Please design the upper body of a basin mixer with an open spout, 20,000 a year. Heights are from the deck; x runs forward from the column's axis.

Below are a 49 mm column, threaded M46 x 1 inside from 79.5 down, and a loose ring from 79.5 to 87. Two M10 x 1 hoses at (-3, ±7.5) stop with their collars at 86; their O-rings need 10.5 mm bores, 7 deep.

A 25 mm valve cartridge stands at 111.5: 6 mm inlets at (-4.75, ±4.75), outlet at (5.5, 0) over a 7 x 4 mm regulator, 3 mm pegs, 2.5 long, at (4, ±8). Its nut has M30 x 1 from 129.7 to 134.8, then an O-ring for a 30.6 mm bore; its open mouth at 151.8 must stay dry. A rod leans up to 19.4° about 139.8.

Drinking water: 5.7 L/min, 10 bar. Lip: 95 high and 95 out at least, carrying 200 N. Width: under 70.

The body must take pressure below the valve and guide an open stream above it. Cast brass CC754S in its low-lead grade suits both; a gravity die with two sand cores forms the passages, and the joints are then machined. The outside is polished and chromed.

The cartridge stands in a cup hung from the goblet's floor, guided by a 25.5 mm bore onto its pegs. Water leaves under the seat, fans out at 45° to each side and rises in front of the cup. The trough's floor begins at 128.3 mm; with about 15 mm of head the pool stands near 143.5 mm, below the nut's mouth.

Walls of goblet and trough are 2.8 mm. At its weakest, 60 mm out, the trough sees about 18 MPa under 200 N at the lip. A dry hollow behind the cup keeps the casting's walls even, and the hoses' rib thins upwards behind the ports. The spigot carries the ring on its plain 46 mm length and the thread below it.

The part in CadQuery (millimetres):

```python
"""Head."""

from math import cos, exp, hypot, log1p, pi, radians, sin, tan
import cadquery as cq

COLUMN_D = 49
JOINT_D = 46
JOINT_L = 8
SPIGOT_BORE = 40
RELIEF_W = 2
RELIEF_DEPTH = 0.8
LEAD = 0.7
EDGE, DRILL_POINT = 0.3, 118
RING_Z = 79.5
RING_H = 7.5
NECK_Z, NECK_TAPER, WALL = RING_Z + RING_H, 1.2, 2.8
FLARE_Z, FLARE_EASE, FLARE_SIDE, FLARE_BACK = 142.5, 2.5, 8.5, 15  # above this the goblet widens and leans back by these angles
BELL_Z, BELL_EASE, BELL = 173, 4, 0.65  # above this it loses that share of its flare
KEEL_Z, KEEL_BEND_X, KEEL_EASE, KEEL_FALL = 125.5, 47.5, 8, 15  # the trough's underside leaves level, then falls
TROUGH_R, TROUGH_TAPER, ROOT_X, ROOT_EASE, BLEND = 29.5, 5.2, 18, 8, 4  # behind its root it closes into the goblet
RIM = [(-50, 185.5), (0, 167), (50, 147), (80, 133.5), (98, 124), (107.5, 114), (108, 100)]  # side view, from behind the goblet to under the lip
RIM_R = 0.8
LEVELS = [NECK_Z, *range(94, 124, 7), *range(126, 150, 2), *range(150, 181, 3)]  # where the loft's sections cross the axis
LOFT_FALL, LOFT_FAN_Z = 0.5, 136.5  # they fan out to this slope, which they reach at this height
PORT_D, PORTS, OUTLET_D, OUTLET = 6, [(-4.75, -4.75), (-4.75, 4.75)], 5.5, [(5.5, 0)]
PEG_HOLE = 3.2
PEG_DEPTH = 3
PEG_LEAD = 0.6
PEGS = [(4, -8), (4, 8)]
REGULATOR_D = 7
REGULATOR_H = 4
REGULATOR_PLAY = 0.1
SEAT_Z, FLOOR_T, STOCK, END_STOCK, CAST_R = 111.5, 6.5, 1, 1.6, 1.5
GUIDE_D, GUIDE_Z, CUP_D, TOWER_D, TOWER_FROM, TOWER_Z = 25.5, 126.5, 32, 36, 125, 139.5
SHELF_Z, SHELF_FALL, DISH = 129.5, 3, [(16.5, 4), (19, 0), (21.5, 0), (28, 6.5)]  # the goblet's floor drains forward
HOLLOW_FROM, HOLLOW_TO, HOLLOW_W, HOLLOW_ANGLE = 91, 123.5, 6, 56  # the dry hollow round the cup, from this angle off the front
FAN_Z, FAN_ANGLE, FAN_R = 100, 45, 4  # the outlet passage fans out under the seat and rises in front of the cup
NUT_D, NUT_PITCH, SEAL_BORE, SEAL_DEPTH, BORE_LEAD, BORE_LEAD_ANGLE = 30, 1, 30.6, 4.7, 1, 30  # M30 x 1
HOSE_Z, HOSE_D, HOSE_PITCH, HOSE_THREAD, HOSE_DEPTH = 86, 10, 1, 14, 15.6  # M10 x 1 tap hoses
HOSE_SEAL_D, HOSE_SEAL_L, HOSE_LEAD, SPOT_D, RIB_W = 10.5, 7, 0.6, 36, 21
RIB_TAPER, RELIEF_SPAN = 14, 25  # the hoses' rib thins toward the seat, so that it freezes from there to the feeder
HOSES = [(-3, -7.5), (-3, 7.5)]  # cold and hot
SPIGOT_Z = RING_Z - JOINT_L
PORT_Z = HOSE_Z + HOSE_DEPTH - 2


def slope(angle):
    return tan(radians(angle))


def ramp(u, ease):
    """Nothing before 0 and u after it, with the corner eased."""
    return ease * log1p(exp(u / ease))


def off_skin(x, y, z):
    """How far a point lies outside the blended skin of goblet and trough."""
    flare = ramp(z - FLARE_Z, FLARE_EASE) - BELL * ramp(z - BELL_Z, BELL_EASE)
    goblet_r = COLUMN_D / 2 + (z - NECK_Z) * slope(NECK_TAPER) + flare * slope(FLARE_SIDE)
    goblet = hypot(x + flare * slope(FLARE_BACK), y) - goblet_r
    trough_r = TROUGH_R - x * slope(TROUGH_TAPER)
    keel = KEEL_Z - ramp(x - KEEL_BEND_X, KEEL_EASE) * slope(KEEL_FALL)
    trough = hypot(ramp(ROOT_X - x, ROOT_EASE), y, min(z - keel - trough_r, 0)) - trough_r
    return goblet - ramp(goblet - trough, BLEND)


def skin_section(level, inset):
    """A slanted section of the head that crosses the axis at level, inset from the skin."""
    fall = LOFT_FALL * sin(min((level - NECK_Z) / (LOFT_FAN_Z - NECK_Z), 1) * pi / 2) ** 2

    def reach(x0, dx, dy):
        low, high = 0, 250
        while high - low > 1e-7:
            mid = (low + high) / 2
            x = x0 + dx * mid
            low, high = (mid, high) if off_skin(x, dy * mid, level - fall * x) < -inset else (low, mid)
        return low

    back, front = reach(0, -1, 0), reach(0, 1, 0)
    xs = [back * u + (front - back) * max(u, 0) ** 3 for u in (-cos(k * pi / 24) for k in range(25))]
    side = [(x, reach(x, 0, 1), level - fall * x) for x in xs[1:-1]]
    points = [(-back, 0, level + fall * back), *side, (front, 0, level - fall * front), *((x, -y, z) for x, y, z in side[::-1])]
    across = cq.Vector(0, side[0][1], 0)
    edge = cq.Edge.makeSpline(
        [cq.Vector(*p) for p in [*points, points[0]]],
        tangents=[across, across],
        parameters=list(range(len(points) + 1)),
        scale=False,
    )
    return cq.Wire.assembleEdges([edge])


def skin(inset):
    """Neck, goblet and trough as one solid, before the rim is cut."""
    return cq.Workplane(obj=cq.Solid.makeLoft([skin_section(level, inset) for level in LEVELS]))


def round_at(z0, z1, d, at=((0, 0),)):
    """An upright boss or hole between two heights."""
    return cq.Workplane("XY", origin=(0, 0, z0)).pushPoints(list(at)).circle(d / 2).extrude(z1 - z0)


def cones_at(z0, r0, r1, h, at):
    """Upright cones that go from radius r0 at z0 to r1."""
    return cq.Workplane(obj=cq.Compound.makeCompound([cq.Solid.makeCone(r0, r1, h, cq.Vector(x, y, z0)) for x, y in at]))


def polygon(*points):
    return cq.Sketch().polygon([*points, points[0]])


def turned(profile):
    """A side view's half, revolved about the upright axis."""
    return cq.Workplane("XZ").placeSketch(profile).revolve(360, (0, 0, 0), (0, 1, 0))


def head_casting():
    """The head as it leaves the die, with stock on spigot, rib, seat and tower."""
    cup, tower = CUP_D / 2, TOWER_D / 2
    outlet = (
        cq.Workplane("XY", origin=(0, 0, FAN_Z))
        .polyline([(0, 0), (COLUMN_D, -COLUMN_D * slope(FAN_ANGLE)), (COLUMN_D, COLUMN_D * slope(FAN_ANGLE))])
        .close()
        .extrude(TOWER_Z)
        .edges("|Z").edges("<X").fillet(FAN_R)
        .faces("<Z").edges().fillet(CAST_R)
    )

    # the goblet's dished floor and all under it, with cup and tower
    dish = (
        polygon((0, -SHELF_Z), (DISH[-1][0], -SHELF_Z), *DISH[::-1], (0, DISH[0][1]))
        .vertices(cq.selectors.BoxSelector((0, -EDGE, -1), (DISH[-1][0], EDGE, 1)))
        .fillet(CAST_R)
    )
    low, top = SEAT_Z - FLOOR_T, TOWER_Z + STOCK
    section = (
        polygon((0, low), (cup, low), (cup, TOWER_FROM - 2 * (tower - cup)), (tower, TOWER_FROM), (tower, top), (0, top))
        .vertices(cq.selectors.NearestToPointSelector((cup, low, 0)))
        .fillet(CAST_R)
    )
    floor = (
        turned(dish)
        .rotate((0, 0, 0), (0, 1, 0), SHELF_FALL)
        .translate((0, 0, SHELF_Z))
        .cut(outlet)
        .union(turned(section))
        .cut(round_at(SEAT_Z + STOCK, top, GUIDE_D - 2 * STOCK))
        .cut(round_at(GUIDE_Z + STOCK, top, NUT_D - NUT_PITCH - 2 * STOCK))
    )

    # the cartridge's pocket, outlet passage, goblet and trough
    waterway = skin(WALL).cut(floor)

    # keeps the walls of cup and neck even
    hollow = (
        cq.Workplane("XZ")
        .moveTo(cup, HOLLOW_FROM)
        .rect(HOLLOW_W, HOLLOW_TO - HOLLOW_FROM, centered=False)
        .revolve(360 - 2 * HOLLOW_ANGLE, (0, 0, 0), (0, 1, 0))
        .edges()
        .fillet(CAST_R)
        .rotate((0, 0, 0), (0, 0, 1), HOLLOW_ANGLE)
    )

    # rib that takes the hoses
    rib = cq.Workplane("XY", origin=(HOSES[0][0], 0, HOSE_Z - STOCK)).box(
        RIB_W, COLUMN_D, SEAT_Z - HOSE_Z, centered=(True, True, False)
    )
    # cores out the metal behind the ports, up to the seat's floor
    back, low, top = HOSES[0][0] - RIB_W / 2, HOSE_Z + HOSE_SEAL_L, SEAT_Z - FLOOR_T
    relief = (
        polygon((-cup - CAST_R, low), (back, low), (back + (top - low) * slope(RIB_TAPER), top), (-cup - CAST_R, top))
        .vertices(">X")
        .fillet(CAST_R)
    )
    dry_side = (
        round_at(SPIGOT_Z - END_STOCK, FAN_Z - WALL, SPIGOT_BORE)
        .cut(rib)
        .edges()
        .filter(lambda e: HOSE_Z < e.Center().z < SEAT_Z)
        .fillet(CAST_R)
        .union(cq.Workplane("XZ").placeSketch(relief).extrude(RELIEF_SPAN / 2, both=True))
        .union(hollow)
    )

    above_rim = (
        cq.Workplane("XZ")
        .moveTo(*RIM[0])
        .spline(RIM[1:], includeCurrent=True)
        .lineTo(200, NECK_Z - 10)
        .lineTo(200, 220)
        .lineTo(RIM[0][0], 220)
        .close()
        .extrude(50, both=True)
    )
    r, end = JOINT_D / 2 + STOCK, SPIGOT_Z - END_STOCK
    spigot = turned(polygon((0, end), (r - STOCK / 2, end), (r, end + 5), (r, NECK_Z), (0, NECK_Z)))  # draft on the spigot's end
    return (
        skin(0)
        .cut(waterway)
        .cut(above_rim)
        .faces("%EXTRUSION")
        .edges()
        .filter(lambda e: e.Length() > 20)
        .fillet(RIM_R)
        .union(spigot)
        .cut(dry_side)
    )


def make_head():
    # the spigot that carries the ring and screws into the column
    r, top = JOINT_D / 2, RING_Z + RELIEF_W / 2
    around_spigot = turned(polygon(
        (0, SPIGOT_Z), (r - LEAD, SPIGOT_Z), (r, SPIGOT_Z + LEAD), (r, top - RELIEF_W), (r - RELIEF_DEPTH, top - RELIEF_W), (r - RELIEF_DEPTH, top),
        (r, top), (r, NECK_Z), (COLUMN_D, NECK_Z), (COLUMN_D, 0), (0, 0),
    ))
    # seat, the bore that guides the cartridge onto its pegs, nut thread and O-ring bore
    guide, r, step, lead = GUIDE_D / 2, SEAL_BORE / 2, TOWER_Z - SEAL_DEPTH, BORE_LEAD * slope(BORE_LEAD_ANGLE)
    pocket = turned(polygon(
        (0, SEAT_Z), (guide, SEAT_Z), (guide, GUIDE_Z - BORE_LEAD), (guide + lead, GUIDE_Z), (NUT_D / 2, GUIDE_Z), (NUT_D / 2, step), (r, step),
        (r, TOWER_Z - BORE_LEAD), (r + lead, TOWER_Z), (0, TOWER_Z),
    ))
    # lead-ins for the hoses' O-rings
    hose_leads = cones_at(HOSE_Z, HOSE_SEAL_D / 2 + HOSE_LEAD * slope(BORE_LEAD_ANGLE), HOSE_SEAL_D / 2, HOSE_LEAD, HOSES)
    peg_lead_h = PEG_LEAD / slope(DRILL_POINT / 2)
    peg_leads = cones_at(SEAT_Z - peg_lead_h, PEG_HOLE / 2, PEG_HOLE / 2 + PEG_LEAD, peg_lead_h, PEGS)
    return (
        head_casting()
        .cut(around_spigot)
        .cut(pocket)
        .cut(round_at(TOWER_Z, TOWER_Z + STOCK, TOWER_D + STOCK))
        .cut(round_at(HOSE_Z - STOCK, HOSE_Z, SPOT_D))
        .cut(round_at(HOSE_Z, HOSE_Z + HOSE_SEAL_L, HOSE_SEAL_D, HOSES))
        .cut(hose_leads)
        .cut(round_at(HOSE_Z, HOSE_Z + HOSE_THREAD, HOSE_D, HOSES))
        .cut(round_at(HOSE_Z, HOSE_Z + HOSE_DEPTH, HOSE_D - HOSE_PITCH, HOSES))
        .cut(round_at(PORT_Z, SEAT_Z, PORT_D, PORTS))
        .cut(round_at(SEAT_Z - FLOOR_T, SEAT_Z, OUTLET_D, OUTLET))
        .cut(round_at(SEAT_Z - REGULATOR_H - REGULATOR_PLAY, SEAT_Z, REGULATOR_D, OUTLET))
        .cut(round_at(SEAT_Z - PEG_DEPTH, SEAT_Z, PEG_HOLE, PEGS))
        .cut(peg_leads)
    )


result = make_head()
```
